The 120 V coil of a small contactor magnet needs a former that also carries its two terminals.

Datum: magnet axis on the deck that the former stands on; x along the lamination stack, z up.

- Deck nest: 48.4 × 41.6 mm (x, y), 2 mm deep.
- The magnet's back clamps it at z = 33. A fixed leg, 20 × 14 mm (x, y), enters from above; a moving leg of the same section slides 5.5 mm from below.
- The magnet's outer legs start at y = ±21 and fill x = ±10.
- Winding: 1,500 turns, 0.38 mm over the enamel.
- Terminals: M3 screws at (±19.5, −28), plates seated at z = 35.4, screw ends 3.5 mm lower. Each has a leg, 8 × 1.5 mm, going down at y = −20.75. Around the screw, a threaded collar 4.5 mm across stands 0.4 mm proud under the plate.
- Housing notches 14 mm wide, open above z = 31, give the terminals room out to y = −34.5.
- It runs hot beside the coil.
- Yearly need: 4,000.

The former must insulate, stay stiff beside a hot coil and hold terminals, which suits glass-filled, flame-retardant PBT. It is injection moulded, with two slides forming the winding space.

The flanges are 48 × 41.2 mm, which fits the nest and clears the magnet's outer legs by 0.4 mm. They are 2 mm thick at the tube and leave 29 mm between them. That takes 29 / 0.38 = 76 turns a layer, so 1,500 turns need 20 layers, or 7.6 mm. In y, 11.6 mm is available between tube and flange edge.

The tube's walls are about 1.5 mm. Its passage is 21 × 14.7 mm at both ends and narrows by draft to 20.7 × 14.4 mm in the middle, so the moving leg keeps 0.2 mm each side.

Two tabs extend the upper flange to y = −33.5, outside the outer legs. Each has a raised pad with a 4.9 mm screw hole, and a slot for the terminal's leg.

The part in CadQuery (millimetres):

```python
"""Bobbin, drawn with the deck at z = 59."""

import cadquery as cq

DRAFT, GUIDE_DRAFT = 1, 0.5
BRASS_T = 1.5
STACK = 20
CORE_BACK = 8
MID_LEG = 14
STACK_ROOM = STACK + 1  # takes a stack with one sheet too many
MAGNET_TOP = 100
DECK_Z = 59
BOBBIN_W, BOBBIN_H, BOBBIN_FLANGE, BOBBIN_TOP = 48, 41.2, 2, MAGNET_TOP - CORE_BACK
COIL_LOW = DECK_Z + BOBBIN_FLANGE
COIL_HIGH = BOBBIN_TOP - BOBBIN_FLANGE
COIL_SCREW_X = 19.5
COIL_SCREW_Y = -28
COIL_PAD_Z = 94.4
TAG_Y = -20
TAG_W = 8
COIL_SCREWS = [(-COIL_SCREW_X, COIL_SCREW_Y), (COIL_SCREW_X, COIL_SCREW_Y)]


def level(z):
    return cq.Workplane("XY", origin=(0, 0, z))


def shifted(points, by):
    return [(x + by[0], y + by[1]) for x, y in points]


def coil_eye():
    x, y = STACK / 2 + 2, MID_LEG / 2 + 1.8
    points = [(x, -y), (x, y), (0, y + 0.2), (-x, y), (-x, -y), (0, -y - 0.2)]
    return cq.Sketch().polygon(points + points[:1]).vertices().fillet(1.5)


def winding_room():
    """Between the bobbin's flanges, drafted for the mould's slides."""
    room = (
        cq.Workplane("XZ")
        .polyline([
            (0, COIL_LOW), (60, COIL_LOW - 0.6), (60, COIL_HIGH + 0.6),
            (0, COIL_HIGH), (-60, COIL_HIGH + 0.6), (-60, COIL_LOW - 0.6),
        ])
        .close()
        .extrude(70, both=True)
    )
    return room.cut(level(DECK_Z).placeSketch(coil_eye()).extrude(BOBBIN_TOP - DECK_Z))


body = level(DECK_Z).rect(BOBBIN_W, BOBBIN_H).extrude(BOBBIN_TOP - DECK_Z).edges("|Z").fillet(2)
ears = (
    level(COIL_HIGH)
    .pushPoints(shifted(COIL_SCREWS, (0, 4)))
    .rect(12, 19)
    .extrude(BOBBIN_FLANGE)
    .edges("|Z")
    .fillet(1)
)
middle = (DECK_Z + BOBBIN_TOP) / 2
guide = (
    level(DECK_Z)
    .rect(STACK_ROOM, MID_LEG + 0.7)
    .extrude(middle - DECK_Z, taper=GUIDE_DRAFT)
    .mirror("XY", (0, 0, middle), union=True)
)
pads = level(BOBBIN_TOP).pushPoints(COIL_SCREWS).rect(TAG_W, 8).extrude(COIL_PAD_Z - BOBBIN_TOP, taper=DRAFT)
bores = level(COIL_HIGH).pushPoints(COIL_SCREWS).circle(4.9 / 2).extrude(COIL_PAD_Z - COIL_HIGH)
tag_slots = (
    level(COIL_HIGH)
    .pushPoints([(x, TAG_Y - BRASS_T / 2) for x, _ in COIL_SCREWS])
    .rect(TAG_W + 0.1, BRASS_T)
    .extrude(BOBBIN_FLANGE)
)

result = body.union(ears).cut(winding_room()).cut(guide).union(pads).cut(bores).cut(tag_slots)
```
